This part is the frame of a small rover claw; everything else hangs on it. Measure from the centre line, the height of the two crank axes and the front face.

- Crank axes: 13.75 mm each side, 31 mm above the rover's mounting surface. On the right, a servo boss of 13 mm enters from behind and must fix the axis. On the left, a post with a 10 mm foot is held by an M3 clinch stud.
- Link pivots: 4.2 mm each side, 15.5 mm up, each a pressed bush with a 6.5 mm seat, for 2 mm of plate.
- Servo screws: M3, at 28.05 mm right and 20.95 mm left, 5 mm above and below the axes.
- Rover screws, M3 from below: four, at 45° to the centre line, on a 14 mm circle centred 20 mm behind the front face, and two 19 mm each side of that centre.

The servo's underside is 9.85 mm below the axes. Loads reach 300 N at a link pivot and 230 N at a crank axis. Indoor dust. We need 2,000 a year, without press dies.

The pivots need an upright plate and the rover needs threads underneath, so one sheet with one bend does both. I use 2 mm 5052-H32, which takes an inside radius of 2 mm. The foot folds back 30 mm under the servo. Clinch nuts in its 4.2 mm holes give the threads, so nobody has to hold loose nuts under the servo.

The blank is laser-cut and bent. The four linkage centres are then drilled in one jig, and those for the bushes and the boss are reamed, so the bend cannot shift them. The boss hole is 13.1 mm, which holds the servo axis within 0.05 mm. The bush seats are 6.5 mm with 1.9 mm between them; at 300 N the seat pressure is 300 / (6.5 × 2) = 23 MPa.

The upright is 64 mm wide to take the outer servo screws, and narrows to 53 mm at the foot. A 23 mm wide window runs down into the bend.

The part in CadQuery (millimetres):

```python
"""Base. The foot is bent back under the servo, and carries clinch nuts: the mounting screws come from below.

x runs right from the centre line, y up from the crank axes, z forward from the upright's rear face: its front face is z = 2.
"""

import math
import cadquery as cq

T = 2  # every plate
BEND_R = 2
BEND_OUT = BEND_R + T
M3 = 3
CLEAR_D = 3.2
CLINCH_HOLE = 4.2  # for an M3 clinch nut
AXIS_Z = 31
CRANK_X = 13.75
LINK_PIVOT = (4.2, 15.5)
BUSH_SEAT = 6.5
BASE_TOP, BASE_TOP_X = 20, 8
BASE_X, BASE_SHOULDER, BASE_HIP = 32, 6.5, -13
FOOT_X = 26.5
FOOT_DEPTH, FOOT_CUT = 30, 8  # from the front face
BEND_Z = BEND_OUT - AXIS_Z
WINDOW_W, WINDOW_TOP = 23, -17  # reaches down to the middle of the bend
MOUNT_Y, MOUNT_PCD = 20, 14  # four M3 nuts, to the hole circle of a standard servo U bracket
CHASSIS_X = 19  # two more, for a deck
BOSS_HOLE = 13.1  # reamed; it pilots the servo's boss, and so fixes the right crank's axis
SHAFT_OFF = 10.2  # from the middle of the case
LUG_PITCH = (49, 10)


def polar(radius, angle, centre=(0, 0)):
    return centre[0] + radius * math.cos(math.radians(angle)), centre[1] + radius * math.sin(math.radians(angle))


CRANK_AXIS = (CRANK_X, 0)
LUG_HOLES = [(-SHAFT_OFF + i * LUG_PITCH[0] / 2, j * LUG_PITCH[1] / 2) for i in (-1, 1) for j in (-1, 1)]
SERVO_SCREWS = [(CRANK_X + x, y) for x, y in LUG_HOLES]
BASE_PIVOTS = [LINK_PIVOT, (-LINK_PIVOT[0], LINK_PIVOT[1])]
FOOT_NUTS = [*[polar(MOUNT_PCD / 2, 45 + 90 * i, (0, MOUNT_Y)) for i in range(4)], (CHASSIS_X, MOUNT_Y), (-CHASSIS_X, MOUNT_Y)]
IDLER_AXIS = (-CRANK_X, 0)


def base_upright():
    side = [(FOOT_X, BEND_Z), (FOOT_X, BEND_Z + 1), (BASE_X, BASE_HIP), (BASE_X, BASE_SHOULDER), (BASE_TOP_X, BASE_TOP)]
    window = (
        cq.Workplane("XY", origin=(0, BEND_Z, 0))
        .rect(WINDOW_W, 2 * (WINDOW_TOP - BEND_Z))
        .extrude(T)
        .edges("|Z")
        .fillet(1)
    )
    return (
        cq.Workplane("XY")
        .polyline([*side, *[(-x, y) for x, y in reversed(side)]])
        .close()
        .extrude(T)
        .edges("|Z")
        .filter(lambda e: e.Center().y > BASE_HIP - 1)
        .fillet(4)
        .cut(window)
        .faces(">Z")
        .workplane(origin=(0, 0, T))
        .pushPoints(SERVO_SCREWS)
        .hole(CLEAR_D, T)
        .pushPoints(BASE_PIVOTS)
        .hole(BUSH_SEAT, T)
        .pushPoints([CRANK_AXIS])
        .hole(BOSS_HOLE, T)
        .pushPoints([IDLER_AXIS])  # for an M3 clinch stud
        .hole(M3, T)
    )


def base_foot():
    """Seen from above: y runs back from the base's front face."""
    side = [(FOOT_X, BEND_OUT), (FOOT_X, FOOT_DEPTH - FOOT_CUT), (FOOT_X - FOOT_CUT, FOOT_DEPTH)]
    return (
        cq.Workplane(cq.Plane(origin=(0, -AXIS_Z, T), xDir=(1, 0, 0), normal=(0, 1, 0)))
        .polyline([*side, *[(-x, y) for x, y in reversed(side)]])
        .close()
        .extrude(T)
        .edges("|Y")
        .filter(lambda e: e.Center().z < T - BEND_OUT - 1)
        .fillet(3)
        .pushPoints(FOOT_NUTS)
        .circle(CLINCH_HOLE / 2)
        .cutThruAll()
    )


def bend(width, angle):
    return (
        cq.Workplane("XZ", origin=(0, BEND_Z, 0))
        .center(0, T / 2)
        .rect(width, T)
        .revolve(angle, (0, -BEND_R - T / 2, 0), (1, -BEND_R - T / 2, 0))
    )


result = (
    base_upright()
    .union(bend(2 * FOOT_X, 90))
    .cut(bend(WINDOW_W, 45))
    .union(base_foot())
)
```
